- A finger slides this tab 4 mm aft to draw the bolt that locks a model aircraft's canopy.
- Datum: x from the centre plane, y aft from the nose, z up from the wing's chord plane, in mm. Positions are with the catch shut.
- Foam deck: a recess 20.8 wide, y = 205.6 to 227.4, floor at z = 26.8; the deck's surface falls from about z = 30.1 at the recess's front to 27.7 at its rear. Below it a slot 4.6 wide, y = 208.1 to 220.9, leads down.
- Bolt: top face at z = 21.8, 1.2 thick there, with a keyhole 1.5 wide from y = 208.45 to 211.15 and a 1.9 hole at y = 214.6 for a 1.7 x 6 thread-forming screw from below.
- Stops: bridges at z = 22 to 23, with faces at y = 208.5 and 220.5.
- A spring pushes forward with 2 N shut and 4 N open.
- 30,000 a year, used outdoors.

The tab must slide without rubbing the foam, so its rim rides 0.5 mm above the recess's floor and the bolt carries it. It is an ABS shell 20 mm wide and 17 mm long with a 1 mm top, which leaves room for the 4 mm of travel. A ridge 15 mm wide and 1.6 mm high near the front gives the finger something to push.

A stem goes down to the bolt: a 1.4 mm web joined to a 3.8 mm boss for the thread-forming screw. The web's foot enters the keyhole, so the tab can't twist about its one screw.

The stem is 8 mm long, and 8 + 4 fills the 12 mm between the two bridges, so it is also the travel stop. The finger's 4 N acts about 10 mm above the bolt. That puts 40 N mm on the stem, about 5 MPa on the web alone.

At the rear stop the spring no longer sets the load. A hard push of 30 N puts 300 N mm on the stem. Web and boss together have a section modulus of about 17 mm³, so they see 18 MPa, under half of the 40 MPa or so that ABS bears. The boss's foot doesn't hold, though. Only its half behind the screw presses on the bolt: 4.3 mm² without the pilot's lead-in, centred 0.93 mm behind the screw. At 40 MPa that bears 4.3 x 40 x 0.93 = 160 N mm, so the foot starts to crush at a push of about 16 N.

The screw must therefore move 1 mm forward, to y = 213.6, with its hole in the bolt and the driver's hole in the guide below. The stem's rear end must become a block the full 3.8 mm wide that still ends at y = 216.5, so the stops stay. Its last 0.8 mm then bears 3.8 x 0.8 x 40, about 120 N, at 2.5 mm behind the screw, which makes up the 300 N mm. The screw is pulled with the same 120 N, and its 3 mm of full thread strips at about π x 1.7 x 3 x 20 = 320 N.

The model, in build123d:

```python
"""Catch tab."""

from functools import cache
from math import copysign, radians, tan
from build123d import *

WALL = 1.0
DRAFT = 1.0
PLAY = 0.2  # running room between mouldings
BAY_ROOF = 23
TAB_Y, TAB_W, TAB_SEAT_Z, TAB_RIM_Z, TAB_TOP = (206, 223), 20, 26.8, 27.3, (30.6, 28.9)
TAB_RIDGE = (15, 3.6, 1.6)  # width, length and height of the ridge that the finger pushes
STEM_Y, STEM_T, STEM_KEY = (208.5, 214.6), 1.4, 2.6  # front edge and screw of the tab's stem
BOLT_T = 3.2
BOLT_WEB = 1.2
BOLT_Z = BAY_ROOF - WALL - PLAY - BOLT_T
SEAT_T = 1.2
PILOT_D = 1.35
BOSS_D = 3.8


def both(half):
    """The corners of an outline that is symmetric about x = 0."""
    return [*half, *[(-p[0], *p[1:]) for p in reversed(half) if p[0]]]


def outline(corners, grow=0):
    """A face through corners (x, y) or (x, y, radius), grown all round."""
    with BuildSketch() as sketch:
        Polygon(*[p[:2] for p in corners], align=None)
        for x, y, radius in (p for p in corners if len(p) > 2):
            fillet(sketch.vertices().sort_by_distance((x, y, 0))[0], radius)
    return grown(sketch.face(), grow)


def grown(face, by):
    face = Face(face.outer_wire().offset_2d(by, kind=Kind.INTERSECTION)) if by else face
    return face if face.normal_at().Z > 0 else -face


def oblong(x0, x1, y0, y1, radius=0):
    return outline([(x, y, radius) if radius else (x, y) for x, y in ((x0, y0), (x1, y0), (x1, y1), (x0, y1))])


def prism(face, z0, z1, draft=DRAFT):
    """The face at z0, drawn to z1; it narrows by the draft, or widens if that is negative."""
    solid = Solid.extrude(Pos(0, 0, z0) * face, (0, 0, z1 - z0))
    walls = [wall for wall in solid.faces() if abs(wall.normal_at().Z) < 0.5]
    return solid.draft(walls, Plane((0, 0, z0), z_dir=(0, 0, z1 - z0)), draft) if draft else solid


def post(x, y, d, z0, z1, draft=DRAFT):
    """A drafted pin or hole, d across at z0."""
    height, base = abs(z1 - z0), Plane((x, y, z0), z_dir=(0, 0, z1 - z0))
    return Solid.make_cone(d / 2, d / 2 - height * tan(radians(draft)), height, base) if draft else Solid.make_cylinder(d / 2, height, base)


def pilot(x, y, z0, z1):
    """A hole for a thread-forming screw, with its lead-in at z0."""
    return post(x, y, PILOT_D, z0, z1, 0.5).fuse(post(x, y, PILOT_D + 0.5, z0, z0 + copysign(0.4, z1 - z0), 45))


def across(face, half):
    """A side view (y, z), drawn out to both sides."""
    return Solid.extrude(Plane.YZ.offset(-half) * face, (2 * half, 0, 0))


def tab_plan(longer=0):
    return outline(both([(TAB_W / 2, TAB_Y[0], 1.5), (TAB_W / 2, TAB_Y[1] + longer, 6)]))


def key_plan(grow=0):
    """The foot of the tab's stem, which enters the bolt."""
    return grown(oblong(-STEM_T / 2, STEM_T / 2, STEM_Y[0], STEM_Y[0] + STEM_KEY), grow)


@cache
def make_catch_tab():
    """It is keyed and screwed to the bolt, and rides clear of the foam."""
    view = lambda wall: outline([(TAB_Y[0], TAB_TOP[0] - wall), (TAB_Y[1], TAB_TOP[1] - wall), (TAB_Y[1], 15), (TAB_Y[0], 15)])
    (wide, long, high), front, foot = TAB_RIDGE, TAB_Y[0] + 0.2, BOLT_Z + BOLT_T
    ridge = outline([(front, TAB_TOP[0] - 0.9), (front + 0.2, TAB_TOP[0] + high, 0.4), (front + 1.5, TAB_TOP[0] + high, 0.6), (front + long, TAB_TOP[0] - 0.9)])
    with BuildPart() as tab:
        add(prism(tab_plan(), TAB_RIM_Z, 33) & across(view(0), 15))
        fillet(tab.faces().sort_by(Axis.Z)[-1].edges(), 0.9)
        add(across(ridge, wide) & prism(oblong(-wide / 2, wide / 2, *TAB_Y), TAB_TOP[0] - 1, 33, 20))
        add(prism(grown(tab_plan(), -SEAT_T), TAB_SEAT_Z, 33) & across(view(WALL), 15), mode=Mode.SUBTRACT)
        stem = post(0, STEM_Y[1], BOSS_D, foot, 33, -0.5).fuse(prism(oblong(-STEM_T / 2, STEM_T / 2, *STEM_Y), foot, 33, -0.5))
        add([stem & across(view(WALL / 2), 15), prism(key_plan(), foot, foot - BOLT_WEB, 5)])
        add(pilot(0, STEM_Y[1], foot, foot + 5.8), mode=Mode.SUBTRACT)
    return tab.part


result = make_catch_tab()
```
